A front castor of an indoor robot swivels in a hole in the chassis plate, and its head stands higher than that plate. This part holds the castor by its stem. Datum: the swivel axis, level with the top of the castor's head.

- The castor has an M12 stem, 40 mm long, pointing up, and takes a flange nut with a 26 mm collar.
- Three round supports, 12 mm across, end level with the datum. Their M6 screws stand at (52.2, 9.2), (−13.7, 51.2) and (−37.5, −37.5) mm.
- The other side of the robot has the mirrored pattern; one design must serve both.
- The wheel pushes up with up to 400 N, 20 mm off the axis in any direction.
- Outside the triangle of screws there are 14 mm of room.
- Dry indoor use; 1,000 a year.

A flat plate does this job, and being flat it can be turned over for the mirrored side. It is laser-cut from 6 mm mild steel S235.

The outline is the triangle of the three screws, widened by 9 mm all round. That covers the supports, whose radius is 6 mm, and stays inside the 14 mm of room. The stem passes a 13 mm hole and the screws pass 6.6 mm holes.

For strength I take the section through the stem's hole where the plate is narrowest, with about 53 mm of metal. The support that bears most carries 41% of 400 N at 53 mm, or 8.7 N·m, and the wheel's offset adds at most 400 N × 20 mm = 8 N·m. With 53 × 6² / 6 = 318 mm³ the stress is about 53 MPa, under a quarter of the yield strength. The 40 mm stem still has 34 mm above the plate for its nut.

The model, in build123d:

```python
"""Castor bridge. Origin: the castor's axis. Turned over, it serves the other side."""

import math
from build123d import *

CLEAR = {2: 2.4, 3: 3.4, 4: 4.5, 5: 5.5, 6: 6.6, 8: 9, 12: 13}  # clearance holes
PLATE_T = 6
BRIDGE_R = 53
BRIDGE_ANGLES = (10, 105, 225)
BRIDGE_EDGE = 9
CASTOR_STEM = 12  # thread of the stem


def sin(degrees):
    return math.sin(math.radians(degrees))


def cos(degrees):
    return math.cos(math.radians(degrees))


BRIDGE_FEET = [(BRIDGE_R * cos(a), BRIDGE_R * sin(a)) for a in BRIDGE_ANGLES]

with BuildPart() as bridge:
    with BuildSketch():
        Polygon(*BRIDGE_FEET, align=None)
        offset(amount=BRIDGE_EDGE)
        Circle(CLEAR[CASTOR_STEM] / 2, mode=Mode.SUBTRACT)
        with Locations(*BRIDGE_FEET):
            Circle(CLEAR[6] / 2, mode=Mode.SUBTRACT)
    extrude(amount=PLATE_T)

result = bridge.part
```
